This plate is the floor of a small two-wheeled contest robot. Positions run from the middle of the wheel axle, x ahead and y sideways; the axle lies 5 mm above the plate's upper face.

- Wheels: 32 mm across, inner faces at y = ±27.6.
- Motor brackets: M2 screws at (±10.2, ±22.3), feet reaching y = ±25.9.
- Standoffs: M3 at (24.5, ±41.5) and (-11.5, ±14.5).
- Battery clip: M2 at (22.3, -20.5) and (22.3, -13.5).
- Two line sensor boards on top, M2 screws at (62.5, ±44). Their parts and solder tails hang down 4 to 11 mm inward of the screw and 3 mm either side.
- A sloping plate ahead reaches x = 74 at the upper face.
- The robot may be 100 mm wide. The front runs close over a ring edge and mustn't catch.
- Up to 50 N on one front standoff.
- 1,000 a year, at low cost.

The wheels shape the outline. Between them the plate is 52 mm wide, which just carries the bracket feet and leaves 1.6 mm to each wheel. Ahead of x = 20.5 it widens to 99.5 mm for the sensors, and it ends at x = 71, short of the sloping plate.

I cut it by laser from 2.8 mm acrylic; a flat part needs no tool. With 50 N on a front standoff, the wing bends along the line y = 26: 50 x 15.5 / (50.5 x 2.8² / 6) = 12 MPa on average. But the standoff is at one end of that line, 4 mm from the notch. If its load spreads at 45°, it bends only 19.5 mm of the line: 50 x 15.5 / (19.5 x 2.8² / 6) = 30 MPa, where acrylic breaks at about 70 MPa. The inner corners of the notches take more still, and have a 1.4 mm radius, because acrylic cracks from sharp ones. I haven't worked out that peak, so a cut plate must carry 50 N on a front standoff before the first batch is made.

Each sensor looks through a 6.6 x 7.8 mm window, which also clears its solder tails. The sensor screws sit nearest the ring's edge, so their heads sink into counterbores 4.5 mm wide and 1.6 mm deep, milled from below. That leaves 1.2 mm of acrylic under the head, enough for a light board.

The part in CadQuery (millimetres):

```python
"""Bottom deck. x and y run from the middle of the wheel axle; z = 0 is the lower face, 7.8 mm below the axle."""

import cadquery as cq

RIGHT, LEFT = -1, 1
SIDES = (RIGHT, LEFT)
M2_HOLE, M3_HOLE = 2.2, 3.2
M2_HEAD_H = 1.6
M2_COUNTERBORE = 4.5
ACRYLIC = 2.8
CUT_R = 0.5  # corners of the sensor windows
BOTTOM_W, BOTTOM_FRONT, NOTCH_X = 99.5, 71, 20.5
TAIL_W, TAIL_X = 52, -15.5
MIDDLE_REAR = -11.5
LOWER_POSTS = [(x, side * y) for x, y in ((24.5, 41.5), (MIDDLE_REAR, 14.5)) for side in SIDES]
BRACKET_Y = 22.3
EAR_X = 10.2
BRACKET_SCREWS = [(way * EAR_X, side * BRACKET_Y) for side in SIDES for way in (-1, 1)]
LINE_X, LINE_Y = 62.5, 44
LINE_WINDOW, LINE_WINDOW_AT = (6.6, 7.8), 7.7
LINE_SCREWS = [(LINE_X, side * LINE_Y) for side in SIDES]
BATTERY_REAR = 27.9
CLIP_T = 0.38
CLIP_GAP = 0.8
FOOT_Y = -17
FOOT_HOLE_AT = 4.6
FOOT_HOLE_PITCH = 7
CLIP_X = BATTERY_REAR - CLIP_GAP - CLIP_T / 2
CLIP_SCREWS = [(CLIP_X - FOOT_HOLE_AT, FOOT_Y + way * FOOT_HOLE_PITCH / 2) for way in (-1, 1)]


def both_sides(x, y):
    return [(x, side * y) for side in SIDES]


tail = cq.Workplane("XY", origin=(TAIL_X, 0, 0)).box(
    NOTCH_X - TAIL_X, TAIL_W, ACRYLIC, centered=(False, True, False)
)
windows = (
    cq.Workplane("XY")
    .pushPoints(both_sides(LINE_X, LINE_Y - LINE_WINDOW_AT))
    .rect(*LINE_WINDOW)
    .extrude(ACRYLIC)
    .edges("|Z")
    .fillet(CUT_R)
)
notch_corners = cq.selectors.BoxSelector(
    (NOTCH_X - 1, -TAIL_W / 2 - 1, 0), (NOTCH_X + 1, TAIL_W / 2 + 1, ACRYLIC)
)

deck = (
    cq.Workplane("XY", origin=(NOTCH_X, 0, 0))
    .box(BOTTOM_FRONT - NOTCH_X, BOTTOM_W, ACRYLIC, centered=(False, True, False))
    .union(tail)
    .edges("|Z")
    .edges(notch_corners)
    .fillet(ACRYLIC / 2)
    .cut(windows)
)
deck = (
    deck.faces(">Z")
    .workplane(origin=(0, 0, 0))
    .pushPoints(LOWER_POSTS)
    .hole(M3_HOLE)
    .faces(">Z")
    .workplane(origin=(0, 0, 0))
    .pushPoints(BRACKET_SCREWS + CLIP_SCREWS)
    .hole(M2_HOLE)
    .faces("<Z")  # the heads lie flush, and can't catch on the ring's edge
    .workplane(origin=(0, 0, 0))
    .pushPoints(LINE_SCREWS)
    .cboreHole(M2_HOLE, M2_COUNTERBORE, M2_HEAD_H)
)

result = deck
```
